- Closes the top of an indoor rover over battery and boards, and is its visible body.
- Datum: centre line; y aft from this part's front edge; z from the floor.
- Chassis plate: top at z 50, 154 wide, 102 beside the wheels from y 100.5 aft; M3 screws from below at (±67, 48), (±28, 174.5).
- Nose: its rear outline at y 0 runs through (0, 85.8), (30, 85.8), (56.6, 78.9), (61.2, 59.1), (66.9, 56.1), (74.1, 53.7), (76.8, 48.4).
- Tyres: radius 34 about y 136.5, z 34; x 54 to 79. Bracket necks 18 wide pass below z 53.
- Button: M16 with flats 15 apart, left side at (61, 89, 69.8), facing 13° upward; its nut, 18 across flats, takes a socket 25 mm in outside diameter.
- Charging socket: 8 mm thread, on the tail at z 76.5.
- Battery leads arch to z 85.5 between y 105 and 123.
- Load: a 50 N paw at y 86. Heat: 5 W near y 28, no fan; air enters through five slots, 4 x 32, in the chassis plate below.
- Room: 175 wide, 100 high. 10 a year.

The shell needs bosses, nut seats and wheel wells on its inside, and only ten are made a year, so it is printed in PA12 powder. It lies roof down in the printer, which gives the show face the smoothest surface. It is then smoothed and painted.

Walls are 2 mm, but the skirt thins to 1 mm at z 50 where it laps the chassis plate's sides. In front of each tyre this lap would taper to 0.3 mm at its foot, too thin to print soundly, so it is cut away there up to z 50, from x 51 to 77.4 on both sides. The front edge follows the nose's outline with a 0.25 mm seam. Arches of R38 leave 4 mm round the tyres. For the paw, ribs 2 wide and 2.5 deep cross under the roof every 42 mm. The middle lengthwise rib leaves out its last bay, where the battery leads need the height. The roof's strength is still to be tested.

The button's hole has two flats against turning. Its nut seat lies 7 mm deep, so that the socket clears the roof. Twenty-four slots in the flanks, 260 mm² in all, let warm air out. With the air inside 20 K above the room, this draught carries only about 0.6 W of the 5 W; the rest must pass through the shell and the chassis plate. How warm the computer runs is still to be tested. Four bosses take heat-set M3 inserts.

CAD program (FreeCAD, mm):

```python
"""Cover."""

import math
import FreeCAD as App
import Part
from FreeCAD import Vector

M3_INSERT = 4
INSERT_DEPTH = 5.6
PLAY, LEAD_IN = 0.25, 0.3  # seam between printed shells; chamfer of bores
DECK_PLAY = 0.4
AXLE_Y, AXLE_Z = 136.5, 34
HEX_PLAY = 0.3
BRACKET_T = 3
BRACKET_NECK = 18
DECK = 50
DECK_HALF, DECK_WAIST, DECK_STEP_Y = 77, 51, 100.5
WALL = 2
HALF, SKIRT_Z, ROOF_Z = 79.5, 48, 88
SHOULDER, FLANK_FOOT, KNEE = (58.5, 80.7), (63.2, 60.6), (75.7, 55.5)
SECTION = [(0, ROOF_Z), (30.3, ROOF_Z), SHOULDER, FLANK_FOOT, (67.8, 58.2), KNEE, (HALF, SKIRT_Z)]
SHOULDER_R, KNEE_R = 3, 4
FLANK_END, TAIL_Y, TAIL_R = 170, 103.5, 84
ARCH_R, ARCH_HEEL = 38, 55
VENT, VENTS_Y, VENTS_Z = (5.2, 2.3), (4.5, 14.5, 22.5, 32.5), (62.8, 71, 79.2)
WINDOW_Y, WINDOW_Z = 32, 67.8
BUTTON_Y, BUTTON_Z, BUTTON_HOLE, BUTTON_FLATS = 89, 69.8, 16.3, 15  # for an M16 x 1 panel button with two flats
BUTTON_SEAT, BUTTON_SEAT_R = 7, 11  # the nut sits so deep that a socket of 25 mm outside diameter clears the roof
JACK_Z, JACK_HOLE, JACK_SUNK = 76.5, 8.2, 2  # charging socket, flush with the tail
COVER_SCREWS = [(s * x, y) for x, y in ((67, 48), (28, 174.5)) for s in (1, -1)]
BOSS_R = 4.2
RIB_T, RIB_H, RIBS_X, RIBS_Y = 2, 2.5, (-22, 0, 22), (8, 50, 92, 134)  # under the roof
NOSE_Y = 54.5
NOSE_RIM_Z = 48.4
NOSE_LAP = 1.9
POD_TOP = 85.75
SIDES = (1, -1)


def inset(line, t, foot):
    """An outline that runs from the middle outward and down, moved inward by t and ended at the height foot."""
    ways = [(Vector(*b) - Vector(*a)).normalize() for a, b in zip(line, line[1:])]
    inward = [Vector(w.y, -w.x, 0) for w in ways]
    corners = [Vector(*p) + (m + n) * (t / (1 + m.dot(n))) for p, m, n in zip(line[1:], inward, inward[1:])]
    end = corners[-1] + ways[-1] * ((foot - corners[-1].y) / ways[-1].y)
    return [(0, line[0][1] - t), *((p.x, p.y) for p in corners), (end.x, foot)]


def both_halves(line):
    """A half outline that starts on the centre line, with its mirror image."""
    return [*line[:0:-1], *((-x, z) for x, z in line[1:])]


def slab(x, y, z):
    """A box between two values on each axis."""
    return Part.makeBox(abs(x[1] - x[0]), abs(y[1] - y[0]), abs(z[1] - z[0]), Vector(min(x), min(y), min(z)))


def slot(length, width):
    """A slot along x, centred on the origin, with the length between the centres of its ends."""
    a, r = length / 2, width / 2
    return Part.Face(Part.Wire([
        Part.LineSegment(Vector(-a, -r, 0), Vector(a, -r, 0)).toShape(),
        Part.Arc(Vector(a, -r, 0), Vector(a + r, 0, 0), Vector(a, r, 0)).toShape(),
        Part.LineSegment(Vector(a, r, 0), Vector(-a, r, 0)).toShape(),
        Part.Arc(Vector(-a, r, 0), Vector(-a - r, 0, 0), Vector(-a, -r, 0)).toShape(),
    ]))


def insert_hole(d, depth, mouth):
    """A hole that goes up from its mouth, with a lead-in there."""
    hole = Part.makeCylinder(d / 2, depth, mouth)
    return hole.fuse(Part.makeCone(d / 2 + LEAD_IN, d / 2, LEAD_IN, mouth))


def near(edges, *points):
    """The edge nearest to each point."""
    return [min(edges, key=lambda edge: (edge.CenterOfMass - Vector(*p)).Length) for p in points]


def flank(side, y, z):
    """The placement of the cover's flank at a point on it, z outward and y up the slope."""
    run, rise = FLANK_FOOT[0] - SHOULDER[0], SHOULDER[1] - FLANK_FOOT[1]
    x = SHOULDER[0] + (SHOULDER[1] - z) * run / rise
    x_dir, z_dir = Vector(0, side, 0), Vector(side * rise, 0, run)
    return App.Placement(Vector(side * x, y, z), App.Rotation(x_dir, z_dir.cross(x_dir), z_dir, "ZXY"))


def wheel(side, x, radius):
    """A cylinder on the drive axle that runs outward from x."""
    return Part.makeCylinder(radius, 40, Vector(side * x, AXLE_Y, AXLE_Z), Vector(side, 0, 0))


NOSE_PROFILE = [(0, POD_TOP), *((math.hypot(x, NOSE_Y), z) for x, z in inset(SECTION, WALL + PLAY, NOSE_RIM_Z)[1:])]
DECK_FRONT_R = round(NOSE_PROFILE[-1][0] - NOSE_LAP, 1)
JACK = Vector(0, TAIL_Y + TAIL_R, JACK_Z)
BUTTON = flank(1, BUTTON_Y, BUTTON_Z)


def deck_body(grow=0.0):
    """The deck's outline, grown and carried from the ground up to the height DECK."""
    width, height = (-DECK_HALF - grow, DECK_HALF + grow), (0, DECK)
    front = Part.makeCylinder(DECK_FRONT_R + grow, DECK, Vector(0, NOSE_Y, 0))
    front = front.common(slab(width, (-250, NOSE_Y), height))
    middle = slab(width, (NOSE_Y, TAIL_Y), height)
    tail = Part.makeCylinder(TAIL_R - WALL - PLAY + grow, DECK, Vector(0, TAIL_Y, 0))
    tail = tail.common(slab(width, (TAIL_Y, 250), height))
    body = front.fuse([middle, tail]).removeSplitter()
    for s in SIDES:  # room for the wheels
        body = body.cut(slab((s * (DECK_WAIST + grow), s * (DECK_WAIST + grow + 50)),
                             (DECK_STEP_Y + grow, DECK_STEP_Y + grow + 100), height))
    body = body.removeSplitter()
    body = body.makeFillet(1, near(body.Edges, *[(s * DECK_WAIST, DECK_STEP_Y, DECK / 2) for s in SIDES]))
    return body.makeFillet(2, near(body.Edges, *[(s * x, y, DECK / 2) for s in SIDES
                                                 for x, y in ((DECK_HALF, DECK_STEP_Y), (DECK_WAIST, FLANK_END))]))


def cover_body(t):
    """The cover as a solid, t inside its skin."""
    length = TAIL_Y + TAIL_R + 5
    points = [Vector(x, -t, z) for x, z in both_halves(inset(SECTION, t, SKIRT_Z - t))]
    body = Part.Face(Part.makePolygon(points + points[:1])).extrude(Vector(0, length, 0))
    if not t:
        for (x, z), radius in ((SHOULDER, SHOULDER_R), (KNEE, KNEE_R)):
            body = body.makeFillet(radius, near(body.Edges, (x, length / 2, z), (-x, length / 2, z)))
    plan = slab((-100, 100), (FLANK_END - t - 200, FLANK_END - t), (0, ROOF_Z + 1))
    plan = plan.fuse(Part.makeCylinder(TAIL_R - t, ROOF_Z + 1, Vector(0, TAIL_Y, 0))).removeSplitter()
    for s in SIDES:  # the skirt ends at the wheel
        plan = plan.cut(slab((s * (FLANK_FOOT[0] - t), s * (FLANK_FOOT[0] - t + 40)),
                             (AXLE_Y, AXLE_Y + 100), (0, ROOF_Z + 1)))
    return body.common(plan).removeSplitter()


skin, hollow, deck_room = cover_body(0), cover_body(WALL), deck_body(DECK_PLAY)

# ribs that keep the roof flat
rib_z = (ROOF_Z - WALL - RIB_H, ROOF_Z - WALL + 1)
ribs = [slab((-SHOULDER[0], SHOULDER[0]), (y - RIB_T / 2, y + RIB_T / 2), rib_z) for y in RIBS_Y]
for x in RIBS_X:
    end = RIBS_Y[-1] if x else RIBS_Y[-2]  # the middle rib leaves the last bay to the pack's leads
    ribs.append(slab((x - RIB_T / 2, x + RIB_T / 2), (RIBS_Y[0], end), rib_z))
room = hollow.cut(ribs[0].multiFuse(ribs[1:]).removeSplitter())
for s in SIDES:
    room = room.cut(wheel(s, DECK_WAIST - WALL, ARCH_R + WALL))  # wheel wells
for x, y in COVER_SCREWS[:2]:
    room = room.cut(Part.makeCylinder(BOSS_R, 12, Vector(x, y, DECK)))  # bosses under the ledge
for x, y in COVER_SCREWS[2:]:
    boss = slot(10, 2 * BOSS_R).extrude(Vector(0, 0, INSERT_DEPTH + WALL))
    boss = boss.rotated(Vector(0, 0, 0), Vector(0, 0, 1), 90).translated(Vector(x, y + 5, DECK))
    room = room.cut(boss)  # bosses on the tail wall
seat = Part.makeCylinder(BUTTON_SEAT_R, BUTTON_SEAT, Vector(0, 0, -BUTTON_SEAT))
room = room.cut(seat.transformed(BUTTON.toMatrix())).removeSplitter()  # seat of the button's nut

cover = skin.cut(room).cut(deck_room)
for s in SIDES:
    cover = cover.cut(wheel(s, DECK_WAIST, ARCH_R))
for s in SIDES:
    cover = cover.cut(slab((s * DECK_WAIST, s * HALF), (AXLE_Y, FLANK_END + 5), (0, ARCH_HEEL)))
    cover = cover.cut(slab((s * DECK_WAIST, s * (DECK_HALF + DECK_PLAY)), (DECK_STEP_Y - 2, AXLE_Y),
                           (0, DECK)))  # a lap in front of the tyre would be too thin to print
    cover = cover.cut(slab((s * (DECK_WAIST - WALL - 1), s * HALF),
                           (AXLE_Y - BRACKET_NECK / 2 - 0.5, AXLE_Y + BRACKET_NECK / 2 + 0.5),
                           (0, DECK + BRACKET_T + 0.5)))
cover = cover.removeSplitter()

vent = slot(VENT[0] - VENT[1], VENT[1]).extrude(Vector(0, 0, -2 * WALL))
cover = cover.cut([vent.transformed(flank(s, y, z).toMatrix()) for s in SIDES for y in VENTS_Y for z in VENTS_Z])

corners = [Vector(x, y, 0) for x, y in ((-2.9, 0), (-0.8, -2.3), (0.8, -2.3), (2.9, 0))]
window = Part.Face(Part.makePolygon(corners + corners[:1])).extrude(Vector(0, 0, -2 * WALL))
cover = cover.cut(window.transformed(flank(1, WINDOW_Y, WINDOW_Z).toMatrix()))

flats, tall = (BUTTON_FLATS + HEX_PLAY) / 2, (BUTTON_HOLE + 1) / 2
button = Part.makeCylinder(BUTTON_HOLE / 2, BUTTON_SEAT, Vector(0, 0, -BUTTON_SEAT))
button = button.common(slab((-flats, flats), (-tall, tall), (-BUTTON_SEAT, 0)))  # keeps the button from turning
cover = cover.cut(button.transformed(BUTTON.toMatrix()))

inward = Vector(0, -1, 0)
cover = cover.fuse(Part.makeCylinder(8, JACK_SUNK + WALL / 2, JACK + inward * (WALL / 2), inward))  # flat seats for the socket and its nut
cover = cover.removeSplitter()
cover = cover.cut(Part.makeCylinder(5.5, 2 * JACK_SUNK, JACK - inward * JACK_SUNK, inward))
cover = cover.cut(Part.makeCylinder(JACK_HOLE / 2, JACK_SUNK + WALL, JACK, inward))

for x, y in COVER_SCREWS:
    cover = cover.cut(insert_hole(M3_INSERT, INSERT_DEPTH, Vector(x, y, DECK)))

result = cover.removeSplitter()
Part.show(result)
```
